- Lets a robot's waist turn ±185°, yet halts it mechanically at ±187°.
- Datum: waist axis and the base's milled deck, which reaches radius 257 mm. Cast skin beyond lies 4 mm lower, out to a wall at radius 339.
- Inside: a fixed round flange, 460 mm across and 30 high.
- Above: a rib of the turntable, radii 233.5 to 245, face 40.5 mm over the deck.
- The turntable's dog points straight back at mid-turn, is 10° wide, spans radii 256 to 324 and ends 27 mm over the deck. Its cast sides have 1.4° of draft and narrow downward.
- Two base lugs, 22 mm high, have faces 68 mm beyond the radii at ±24° from straight ahead.
- Two bought buffers, 64 × 20 × 68 mm long, with M6 screws at ±22 mm, work at radius 290 and fold at 100 kN.
- 60 a year.

A waist that turns more than 360° can't have a fixed stop, so its dog must push a loose piece the last few degrees. That piece is a ring with one nose, flame-cut from 45 mm S235 plate, milled on both faces to 40 mm, +0/−0.2, and blackened.

The 463 mm bore runs round the flange with 1.5 mm of play a side. The 492 mm outside keeps the ring on the milled deck and under the rib, which leaves 0.5 mm above it and stops it tipping. That gap is why the faces are milled: rolled 40 mm plate can be over 1 mm too thick, and would jam.

The nose is 12° wide. If it stands straight ahead, the dog meets it at 169°, and it then swings 18° before a buffer lands: 187°. Nothing centres it, so after a turn the other way the dog meets it as early as 151° and swings it up to 36°, to the same 187°. It reaches radius 324, the full width of the dog.

The dog bears on the nose's top 13 mm, while the buffers sit low, opposite the lugs. After the dog's rounded edges about 60 × 11 mm can bear, where 100 kN would give 150 MPa, under the plate's yield of about 215. But the dog's draft brings it onto the nose's top edge first, which yields until about 8 mm of the height bears. That dents the edge by some 0.2 mm, and the stop still holds. The buffers' M6 threads are 14 mm deep.

The part in CadQuery (millimetres):

```python
"""Drag ring."""

import math
import cadquery as cq

O = (0, 0)
POINT = math.tan(math.radians(31))  # a drill's point, for each millimetre of radius


def polar(r, angle, centre=O):
    return centre[0] + r * math.cos(math.radians(angle)), centre[1] + r * math.sin(math.radians(angle))


WAIST_D = 460
BUFFER_W = 64
BUFFER_H = 20
BUFFER_SCREWS = [(k * (BUFFER_W - BUFFER_H) / 2, 0) for k in (-1, 1)]
SCREW_D = 6
SCREW_PITCH = 1
SCREW_DEPTH = 14

DRAG_BORE = WAIST_D + 3
DRAG_D = 492
DRAG_T = 40
DRAG_RADIUS = 290
DRAG_NOSE = 6
DRAG_REACH = DRAG_RADIUS + BUFFER_W / 2 + 2
DRAG_LEVEL = 1 + BUFFER_H / 2


def tapped_hole(d, pitch, depth):
    """The solid that a blind tapped hole takes away, with its mouth at z = 0."""
    r, core = d / 2, (d - pitch) / 2
    drill_depth = depth + 2 * pitch
    return (
        cq.Workplane("XZ")
        .polyline([(0, 0.5), (r, 0.5), (r, -depth), (core, -depth), (core, -drill_depth), (0, -drill_depth - core * POINT)])
        .close()
        .revolve(360, (0, 0), (0, 1))
        .val()
    )


nose = (
    cq.Workplane("XY")
    .polyline([polar(r, 180 + side * DRAG_NOSE) for r, side in ((DRAG_BORE / 2, 1), (DRAG_BORE / 2, -1), (DRAG_REACH, -1), (DRAG_REACH, 1))])
    .close()
    .extrude(DRAG_T)
)

drag = (
    cq.Workplane("XY")
    .circle(DRAG_D / 2)
    .extrude(DRAG_T)
    .union(nose)
    .edges("|Z")
    .filter(lambda e: e.Center().x < 0)
    .fillet(2)
    .faces(">Z")
    .workplane(origin=(0, 0, 0))
    .hole(DRAG_BORE)
)

# buffer screws, in both sides of the nose
screw = tapped_hole(SCREW_D, SCREW_PITCH, SCREW_DEPTH)
for side in (-1, 1):
    angle = 180 + side * DRAG_NOSE
    face = cq.Plane(
        origin=(*polar(DRAG_RADIUS, angle), DRAG_LEVEL),
        xDir=(*polar(1, angle), 0),
        normal=(*polar(1, angle + side * 90), 0),
    )
    drag = drag.cut(
        cq.Workplane(face)
        .pushPoints(BUFFER_SCREWS)
        .eachpoint(lambda loc: screw.moved(loc), useLocalCoordinates=True)
    )

result = drag
```
